Weather cover for the electronics in a spraying drone's nose. Datum: centre of the frame, which flies 10° nose up; y to the tail, z up.

- Screws: four M3 from below at (±45, −468) and (±150, −380), seats at z −27.5.
- Inside: electronics and cables up to z 62; a cross beam lies at y −347.
- Arm hinges pass through both sides behind y −370, between z −46 and 49; their top slopes up from z 30 at y −370 to 49 at y −310, and behind y −296 they and the side beams rise only to z 27.5.
- Lamps: two, 24 x 70 mm, with M10 studs at (±150, −412, −5), facing forward and 15° down.
- Satellite antenna posts: two, with 35 mm round feet, upright in flight, tops at (±161, −326, 135).
- Two flat radio antennas, 60 x 12 mm, stick to the inside and must work through it.
- The tank's upright front begins 280 mm ahead of centre; outside x ±92 it slants back, to 203 mm ahead at x ±188.
- Sun, rain, pesticide, hosing.
- 1,000 a year; comes off for service.

Radio has to pass through the cover, which rules out metal. ASA also stands sun and rain, and injection moulding makes the faceted shell in one piece.

The wall is 3 mm thick with outer edges rounded to 5 mm. The shell is moulded nose first, drawn along its length. The hinge openings lie across that draw, so two slides form them.

Four ledges inside the lower edge, 4.2 mm thick, take melted-in M3 inserts, so the cover can come off often without wearing threads in plastic. They run forward to the front wall, which supports them.

Each lamp sits in a pocket sunk into a front corner, whose floor is tilted 15° and has a 12 mm hole for the stud. The 35 mm post holes go through the sloping shoulders along the posts' own axes. These do not follow the draw either, so they are cut afterwards in a jig. The rear edge is moulded to an upright face that follows the tank.

The part in build123d (millimetres):

```python
"""Nose cover."""

import math
from collections import namedtuple
from functools import cache
from build123d import *

FRAME_HEIGHT, FRAME_PITCH = 533, 10
BEAM_HEIGHT = 55
BEAM_TOP = BEAM_HEIGHT / 2
NOSE_WALL, NOSE_EDGE_R = 3, 5
NOSE_PROFILE = [(-290, 146), (-400, 100), (-528, 11), (-440, -100)]
POST_AT = (161, -298, 723)
POST_HOLE = 35
LEDGE, NOSE_SCREWS = 4.2, [(-150, -380), (-45, -468), (45, -468), (150, -380)]
PITCH = {3: 0.5, 4: 0.7, 5: 0.8, 6: 1, 8: 1.25, 10: 1.5}
SIDES = (1, -1)
FRAME = Location((0, 0, FRAME_HEIGHT), (-FRAME_PITCH, 0, 0))


def tan(angle):
    return math.tan(math.radians(angle))


def point(place, *xyz):
    return (place * Pos(*xyz)).position


def heading(place, *xyz):
    return point(place, *xyz) - place.position


def both_sides(half):
    """A closed outline from its half on +X."""
    return [*half, *[(-x, y) for x, y in reversed(half) if x]]


def outline(corners, plane=Plane.XY, r=0):
    """A face through the corners, rounded by r, or by a corner's own third number."""
    points, ends, edges = [Vector(c[:2]) for c in corners], [], []
    for corner, before, p, after in zip(corners, points[-1:] + points, points, points[1:] + points[:1]):
        radius = corner[2] if len(corner) > 2 else r
        a, b = (before - p).normalized(), (after - p).normalized()
        half = a.get_angle(b) / 2
        ends.append((p + a * (radius / tan(half)), p + b * (radius / tan(half))))
        if radius:
            edges.append(Edge.make_tangent_arc(ends[-1][0], -a, ends[-1][1]))
    face = Face(Wire(edges + [Edge.make_line(a[1], b[0]) for a, b in zip(ends, ends[1:] + ends[:1])]))
    return plane * (face if face.normal_at().Z > 0 else -face)


def inset_corners(corners, by):
    """The same outline, with every side moved inward."""
    points = [Vector(c[:2]) for c in corners]
    sides = [(b - a).normalized() for a, b in zip(points, points[1:] + points[:1])]
    up = Vector(0, 0, math.copysign(1, sum(a.cross(b).Z for a, b in zip(points, points[1:] + points[:1]))))
    moved = []
    for corner, p, a, b in zip(corners, points, sides[-1:] + sides, sides):
        p += up.cross(a + b) * (by / (1 + a.dot(b)))
        moved.append((p.X, p.Y, *[max(r - by * math.copysign(1, a.cross(b).dot(up)), 0.3) for r in corner[2:]]))
    return moved


def drafted(corners, z0, z1, angle):
    """A prism on the corners at z0 whose sides lean in by the angle on the way to z1."""
    head = inset_corners(corners, abs(z1 - z0) * tan(angle))
    return Solid.make_loft([outline(c, Plane.XY.offset(z)).outer_wire() for c, z in ((corners, z0), (head, z1))], ruled=True)


def block(x, y, z, mode=Mode.ADD):
    """A box between two values on each axis."""
    with Locations((min(x), min(y), min(z))):
        Box(abs(x[1] - x[0]), abs(y[1] - y[0]), abs(z[1] - z[0]), align=Align.MIN, mode=mode)


def oblong(x, y):
    return [(x[0], y[0]), (x[1], y[0]), (x[1], y[1]), (x[0], y[1])]


def facet(a, b, c, outward):
    """The plane through three corners, facing the outward way."""
    normal = (Vector(b) - Vector(a)).cross(Vector(c) - Vector(a))
    return Plane(a, z_dir=normal if normal.dot(Vector(outward)) > 0 else -normal)


def trim(planes, inset=0, mirrored=True):
    """Cuts away what lies beyond each plane, and beyond its twin on the other side of the aircraft."""
    for plane in planes:
        o, n = plane.origin, plane.z_dir
        for side in SIDES if mirrored and abs(n.X) > 1e-6 else (1,):
            split(bisect_by=Plane((side * o.X, o.Y, o.Z), z_dir=(side * n.X, n.Y, n.Z)).offset(-inset), keep=Keep.BOTTOM)


Bore = namedtuple("Bore", "at along d depth kind", defaults=["drill"])


def drill(bores):
    """Drilled, reamed and tapped holes. A "blind tap" has its core hole three pitches deeper; a "pointed" one shows the drill's point."""
    sizes = [(b, b.d, b.depth) for b in bores] + [(b, b.d - PITCH[b.d], b.depth + 3 * PITCH[b.d]) for b in bores if b.kind == "blind tap"]
    add([Solid.make_cylinder(d / 2, depth, Plane(b.at, z_dir=b.along)) for b, d, depth in sizes], mode=Mode.SUBTRACT)
    for b in bores:
        if b.kind == "pointed":
            add(Solid.make_cone(b.d / 2, 0, b.d / 2 / tan(59), Plane(b.at, z_dir=b.along).offset(b.depth)), mode=Mode.SUBTRACT)


def mirrored(piece, about=Plane.YZ):
    with BuildPart() as other:
        add(mirror(piece, about, mode=Mode.PRIVATE))
    return other.part


NOSE_SIDE = facet((175, -443, 27), (194, -228, 84), (178, -395, -83), (1, 0, 0))
NOSE_SHOULDER = facet((92, -311, 136), (176, -443, 29), (184, -320, 66), (0, 0, 1))
NOSE_FACETS = [NOSE_SIDE, NOSE_SHOULDER,
               facet(*[NOSE_SHOULDER.intersect(Axis((x, y, 0), (0, 0, 1))) for x, y in ((135, -275), (186, -296))], (194, -228, 84), (0, 0, 1)),
               facet((80, -521, 13), (177, -443, 27), (141, -403, -93), (0, -1, 0)),
               facet((78, -522, 16), (104, -478, 49), (150, -463, 34), (0, 0, 1))]
NOSE_REAR = [(94, -284), (204, -196)]
NOSE_HEM = [(-540, -44), (-484, -44), (-402, -94), (-335, -72), (-335, -58), (-372, -56), (-372, 47), (-294, 51), (-277, 33), (-150, 31), (-150, -130), (-540, -130)]
LAMP_FLOOR = facet((133, -420, 25), (170, -420, 25), (133, -390, -90), (0, 1, 0))
LAMP_SCOOP = [LAMP_FLOOR,
              facet((90, -510, 10), (90, -482, -44), (133, -420, 25), (-1, 0, 0)),
              facet((169, -443, 27), (168.5, -420, 27), (169, -443, -83), (1, 0, 0)),
              facet((118, -480, 33), (168, -440, 21), (118, -420, 31), (0, 0, 1)),
              facet((90, -510, 10), (118, -480, 33), (92, -420, 8), (0, 0, 1))]
LAMP_SEATS = [Location(Plane((side * 150, -420 + 30 * 30 / 115, -5), x_dir=(1, 0, 0), z_dir=-LAMP_FLOOR.z_dir)) for side in SIDES]
POST_TOPS = [FRAME.inverse() * Pos(side * POST_AT[0], *POST_AT[1:]) for side in SIDES]
SHOULDER_UP = heading(FRAME, *NOSE_SHOULDER.z_dir)
POST_HEIGHT = ((POST_TOPS[0].position - NOSE_SHOULDER.origin).dot(NOSE_SHOULDER.z_dir) + NOSE_WALL) / SHOULDER_UP.Z


def nose_crown(inset):
    """The side view of the nose, drawn across its whole width."""
    rear, middle, tip, chin = NOSE_PROFILE
    with BuildPart() as crown:
        with BuildSketch(Plane.YZ) as side:
            with BuildLine():
                ThreePointArc(rear, middle, tip)
                Polyline(tip, chin, (-400, -150), (-140, -150), (-140, 170), rear)
            make_face()
            fillet(side.vertices().sort_by(Axis.X)[0], 24)
            offset(amount=-inset, kind=Kind.INTERSECTION)
        extrude(amount=220, both=True)
    return crown.part


def nose_channel(inset):
    """The sunk panel between the two ridges."""
    with BuildPart() as channel:
        block((-100, 100), (-500, -200), (40, 200))
        trim([facet((62, -300, 133), (74, -300, 143), (69, -438, 68), (1, 0, 0)),
              facet((0, -462, 60), (50, -462, 60), (0, -440, 61), (0, 0, -1)),
              facet((50, -462, 60), (80, -441, 76), (48, -440, 61), (0, 0, -1))], -inset)
        add(nose_crown(10 + inset), mode=Mode.SUBTRACT)
    return channel.part


def lamp_scoop(inset):
    with BuildPart() as scoop:
        block((40, 200), (-560, -340), (-160, 60))
        trim(LAMP_SCOOP, -inset, mirrored=False)
    return scoop.part


@cache
def nose_body(inset=0):
    """The solid nose; with an inset, the room inside it."""
    with BuildPart() as nose:
        add(nose_crown(NOSE_EDGE_R))
        trim(NOSE_FACETS, NOSE_EDGE_R)
        offset(amount=NOSE_EDGE_R - inset, kind=Kind.ARC)
        add(nose_channel(inset), mode=Mode.SUBTRACT)
        add([lamp_scoop(inset), mirrored(lamp_scoop(inset))], mode=Mode.SUBTRACT)
    return nose.part


def behind_nose():
    """The upright room that the nose leaves to the tank."""
    return FRAME.inverse() * Solid.extrude(outline(both_sides([*NOSE_REAR, (400, NOSE_REAR[1][1]), (400, 100)]), Plane.XY.offset(200)), (0, 0, 800))


@cache
def nose_moulding():
    with BuildPart() as ledges:
        for (x, y), reach in zip(NOSE_SCREWS, (35, 42, 42, 35)):
            add(Plane.XZ * drafted(oblong((x - 11, x + 11), (0.08 - BEAM_TOP, LEDGE - BEAM_TOP)), -y - 5, reach - y, -0.6))
    with BuildPart() as room:
        add(nose_body(NOSE_WALL))
        add(ledges.part, mode=Mode.SUBTRACT)
    with BuildPart() as cover:
        add(nose_body())
        add(room.part, mode=Mode.SUBTRACT)
        add(behind_nose(), mode=Mode.SUBTRACT)
        extrude(outline(NOSE_HEM, Plane.YZ), 220, both=True, mode=Mode.SUBTRACT)
        block((-220, 220), (-540, -100), (-200, -120), Mode.SUBTRACT)
        for seat in LAMP_SEATS:
            drill([Bore(seat.position - Vector(0, 3, 0), (0, 1, 0), 12, 9)])
    return cover.part


NOSE_BORES = ([Bore((x, y, -BEAM_TOP), (0, 0, 1), 4, LEDGE + 1) for x, y in NOSE_SCREWS]
              + [Bore(point(top, 0, 0, 20 - POST_HEIGHT), heading(top, 0, 0, -1), POST_HOLE, 35) for top in POST_TOPS])

with BuildPart() as cover:
    add(nose_moulding())
    drill(NOSE_BORES)

result = cover.part
```
